- Holds a small circuit board and a forward-looking camera on the front of a robot's deck.
- Datum: the centre of four M3 threads in the deck, at x ±31.5 and y ±24 mm.
- Deck: 72 mm wide, centred on x 0. A pocket 6 mm deep lies under the datum, reaching x ±27 and from y −29 to y 35.
- Board: stands on four M3 posts at x −13 and x 39, y ±24. Their screws come from below.
- Camera foot: 10 mm wide, shares the two deck screws at x −31.5.
- A mast foot begins at y 40.
- Load: less than 0.2 kg, with the shocks of stair driving.
- Wet; 10 a year.

Board and camera are light, so a flat plate is all that is needed. I laser-cut it from 2 mm 5052 sheet, countersink the four post holes from below, tumble it and anodise it. With every hole in one plane, it needs no bending.

The board's posts decide the width. Two stand at x 39, outside the deck's edge at 36. The other two, at x −13, stand over the deck's pocket. An 88 mm plate leaves 5 mm from the outer post's centre to the edge, 1.6 mm of it beyond the countersink, and overhangs the deck by 8 mm a side.

The posts are held by countersunk M3 × 8 screws, flush with the underside. Button screws have 5.7 mm heads, which at the outer posts would clear the deck's edge by only 0.15 mm. A screw can shift 0.2 mm in its hole, so a head could catch on the deck and hold the plate up. The brief sets the posts' places, so the heads go into the plate instead. Their countersinks are 6.8 mm wide and 1.7 mm deep, which 2 mm sheet just takes, and the screws reach 6 mm into the posts.

The length is 70 mm, which leaves 11 mm beyond the screw rows and 5 mm to the mast foot. All eight holes are 3.4 mm, and the corners have a 3 mm radius.

CAD program (OpenSCAD, mm):

```openscad
// Platform. The brief's datum lies at x 0, y -77 here; z 0 is the underside, which rests on the deck.

$fn = 96;
eps = 0.01;

CLEAR = 3.4;  // M3, ISO 273 medium
SINK = 6.8;  // M3, for ISO 10642
PLATFORM_W = 88;
PLATFORM_L = 70;
PLATFORM_T = 2;
PLATFORM_Y = -77;
PLATFORM_R = 3;
PLATFORM_SCREWS = [for (x = [31.5, -31.5], y = [24, -24]) [x, PLATFORM_Y + y]];
DECK_BOARD_X = 13;
DECK_BOARD_W = 60;
DECK_BOARD_L = 56;
DECK_BOARD_HOLES = [for (a = [1, -1], b = [1, -1]) [a * (DECK_BOARD_W / 2 - 4), b * (DECK_BOARD_L / 2 - 4)]];
DECK_POSTS = [for (p = DECK_BOARD_HOLES) [DECK_BOARD_X + p[0], PLATFORM_Y + p[1]]];


module panel(width, length, radius) {
    offset(r = radius)
        square([width - 2 * radius, length - 2 * radius], center = true);
}


module platform() {
    difference() {
        translate([0, PLATFORM_Y, 0])
            linear_extrude(PLATFORM_T)
                panel(PLATFORM_W, PLATFORM_L, PLATFORM_R);

        for (p = concat(PLATFORM_SCREWS, DECK_POSTS))
            translate([p[0], p[1], -eps])
                cylinder(d = CLEAR, h = PLATFORM_T + 2 * eps);

        // countersunk from below, so that no head catches on the deck
        for (p = DECK_POSTS)
            translate([p[0], p[1], -eps])
                cylinder(r1 = SINK / 2 + eps, r2 = 0, h = SINK / 2 + eps);
    }
}

platform();
```
